Connect a gear motor to the ball-feeding disc above it. The motor hangs under a 2 mm deck; heights count from the deck's underside, which is the motor's mounting face.

The shaft is 8 mm in diameter and 28 mm long, with a round-ended 2 by 2 mm key from 6 to 26. Four motor screws end at 5 mm, on a 36 mm square round the shaft. The disc's underside must lie at 27 mm, level and centred; the disc is 20 mm thick with a 20 mm bore and takes four M4 screws on a 40 mm circle. Balls roll past on the deck and come within 32 mm of the axis.

A jam stalls the motor at 7 N m, and the ball pile may press down with 85 N. Felt and clay get in here. We build 300 machines a year with one each.

The part is a sleeve with a flange. The sleeve is 24 mm in diameter and starts at 5 mm, so it turns inside the ring of motor screws and clear of the deck. The flange sits above those screws, from 21 to 27 mm. It is 54 mm across: wide enough to seat the disc squarely round its four screws, and still 5 mm inside the balls' path. Its 6 mm thickness takes the M4 threads.

A pilot of just under 20 mm rises 10 mm into the disc's bore and centres it. The bore runs on through the pilot, which makes room for the shaft's end at 28 mm and lets the broach pass. The key lies wholly within sleeve and flange, and bears on the 18 mm between its round ends, 0.8 mm deep: 7 N m / 4 mm = 1,750 N on 14.4 mm² is 122 MPa, fine for 6061-T6. An M5 set screw stops play and holds the hub at its height.

Turning pilot, flange face and bore from bar keeps the disc true. The keyway is broached and the threads are cut in a jig.

CAD program (build123d, mm):

```python
"""Feed hub. z = 0 is the sleeve's lower end, 5 above the deck's underside."""

import math
from build123d import *

UP = (Align.CENTER, Align.CENTER, Align.MIN)


def sin(degrees):
    return math.sin(math.radians(degrees))


def cos(degrees):
    return math.cos(math.radians(degrees))


def polar(radius, degrees, about=(0, 0)):
    return about[0] + radius * cos(degrees), about[1] + radius * sin(degrees)


gear_shaft_d, gear_shaft_l = 8, 28
gear_key = (20, 2, 2)
gear_key_depth = 1
deck_t, deck_z = 2, 431
deck_top = deck_z + deck_t
disc_z = 458
feed_hub_z = deck_top + 3
feed_hub_h = disc_z - feed_hub_z
feed_hub = (24, 16)
feed_flange_d = 54
feed_pilot = (20, 10)
feed_screws = [polar(20, a) for a in range(45, 360, 90)]


def rounded(corners, radius):
    """A polygon with round corners; a corner's third number is a radius of its own."""
    with BuildSketch() as outline:
        Polygon(*(c[:2] for c in corners), align=None)
        for c in corners:
            if r := c[2] if len(c) > 2 else radius:
                fillet(outline.vertices().sort_by_distance((*c[:2], 0))[0], r)
    return outline.sketch


def holes(plane, places, d, reach=4):
    with Locations(plane):
        with Locations(*places):
            Cylinder(d / 2, 2 * reach, mode=Mode.SUBTRACT)


def turned(profile):
    """Revolves a profile of (radius, z) about z."""
    revolve(Plane.XZ * rounded(profile, 0), Axis.Z)


def gear_shaft_seat(z, length):
    """In the bore for a gear motor's shaft: the keyway toward +x, and from +y the M5 hole of a set screw that takes up the play."""
    Box(gear_shaft_d / 2 + gear_key_depth, gear_key[1], 4 * gear_shaft_l, align=(Align.MIN, Align.CENTER, Align.CENTER), mode=Mode.SUBTRACT)
    with Locations(Plane((0, 0, z), z_dir=(0, 1, 0))):
        Cylinder(2.5, length, align=UP, mode=Mode.SUBTRACT)


def feed_hub_profile():
    (d, length), (pilot, rise), bore, rim = feed_hub, feed_pilot, gear_shaft_d / 2, feed_flange_d / 2
    return [(bore, 0), (d / 2 - 0.5, 0), (d / 2, 0.5), (d / 2, length), (rim - 0.5, length), (rim, length + 0.5), (rim, feed_hub_h),
            (pilot / 2 - 0.05, feed_hub_h),
            (pilot / 2 - 0.05, feed_hub_h + rise - 0.5), (pilot / 2 - 0.55, feed_hub_h + rise), (bore, feed_hub_h + rise)]


with BuildPart() as hub:
    turned(feed_hub_profile())
    holes(Plane.XY.offset(feed_hub_h), feed_screws, 4, feed_hub_h - feed_hub[1])
    gear_shaft_seat(feed_hub[1] / 2, feed_hub[0])

result = hub.part
```
